- Holds the U-bolt on which an underwater vehicle's tether pulls.
- Datum: x from the vehicle's middle, y aft from the front edge of the strip above, z up from the U-bolt's legs.
- Strip above: underside at z = 18, 10 thick, reaching from y = 0 to 33. It has countersunk holes for M5 x 45 screws at x = ±22, y = 14.
- U-bolt: M6, legs 24 apart and 44 long, lying along y. Its collars bear on the aft face, and the wire's middle reaches 20 further aft at the eye. Washers and lock nuts, 8.6 together, go on in front.
- Room: propeller ducts stand 43 to either side of the middle.
- Load: 300 N aft, straight up or to either side.
- Wet, fresh or salt, to 300 m; 40 a year.

The pull has to pass from two M6 legs into two M5 screws at right angles to them. A plain block, 56 x 33 x 26, does this with four through holes. All threads are in steel nuts, so the plastic is only squeezed.

It is sintered in PA12, which takes sea water and needs no tooling for 40 a year.

Its length is the strip's full 33 mm. With washer and nut, each leg then needs 41.6 of its 44 mm. The long heel also helps the screws. With 300 N aft, 18 mm below the strip, the block pivots on its aft edge, 19 mm behind the screws, and each carries 300 x 18/19/2 = 142 N. Straight up, at the eye, it is 158 N.

The holes run at right angles and miss each other: 4 mm of nylon stands between each leg and its neighbouring screw, and 4.7 mm under the legs. The upright edges are rounded to 6.

The model, in CadQuery:

```python
"""Tether clamp. Holds the U-bolt on which the tether's termination swings into line with its pull."""

import cadquery as cq

SIDES = (1, -1)
CLEARANCE = {2: 2.4, 2.5: 2.9, 3: 3.4, 4: 4.5, 5: 5.5, 6: 6.6}

ROUTED_CORNER = 6
TETHER_DROP = 18
TETHER_CLAMP, TETHER_BOLT_AT = (56, 33, 26), (22, 14)
EYE_WIRE = 6
EYE_PITCH = 24
TETHER_CLAMP_HOLES = [(s * TETHER_BOLT_AT[0], TETHER_BOLT_AT[1]) for s in SIDES]
TETHER_EYE_HOLES = [(s * EYE_PITCH / 2, 0) for s in SIDES]


clamp = (
    cq.Workplane("XY", origin=(0, 0, TETHER_DROP - TETHER_CLAMP[2]))
    .box(*TETHER_CLAMP, centered=(True, False, False))
    .edges("|Z")
    .fillet(ROUTED_CORNER)
    .faces(">Z")
    .workplane(origin=(0, 0, 0))
    .pushPoints(TETHER_CLAMP_HOLES)
    .hole(CLEARANCE[5])
    .faces("<Y")
    .workplane(origin=(0, 0, 0))
    .pushPoints(TETHER_EYE_HOLES)
    .hole(CLEARANCE[EYE_WIRE])
)

result = clamp
```
